Fitters open this to look at a gear reducer's teeth. It covers a 64 × 208 mm window in the top of the casing, on a flat seat of about 100 × 248 mm, with a soft gasket 1.5 mm thick between them. Measured from the window's centre, the seat has eight M6 threads at 41.5 mm to each side and at 38 and 114 mm toward each end. A steel boss that holds the breather is welded into its centre from below, with a 27.7 mm spigot 4 mm long. Inside there is splashing oil at up to 95 °C but no pressure; outside there is dust. 400 a year.

With no pressure below it, the plate only has to press the gasket evenly and carry a breather. A flat S235 sheet, 4 mm thick, does that; it welds well, and laser cutting needs no tool at 400 a year.

The plate is 100 × 248 mm, as large as the seat, with 2 mm corner radii. The eight holes are 6.6 mm for the M6 screws, which sit at most 83 mm apart, so the sheet has only short spans to bridge. A 28 mm hole in the middle takes the boss's spigot with 0.3 mm of play, and the spigot ends flush with the top, which leaves a level seat for the breather's sealing ring. Paint goes on after welding.

The part in OpenSCAD (millimetres):

```openscad
// Lid.

$fn = 96;

LID_W = 100;
LID_L = 248;
LID_T = 4;
LID_R = 2;
LID_SCREW_HOLE = 6.6;  // M6 clearance
LID_SCREWS = [for (s = [1, -1], k = [-1.5, -0.5, 0.5, 1.5]) [s * 41.5, k * 76]];
BOSS_SPIGOT = 28;

module opening() {
    circle(d = BOSS_SPIGOT);
}

module plate(thick) {
    linear_extrude(height = thick)
        difference() {
            offset(r = LID_R)
                square([LID_W - 2 * LID_R, LID_L - 2 * LID_R], center = true);
            for (p = LID_SCREWS)
                translate(p) circle(d = LID_SCREW_HOLE);
            opening();
        }
}

plate(LID_T);
```
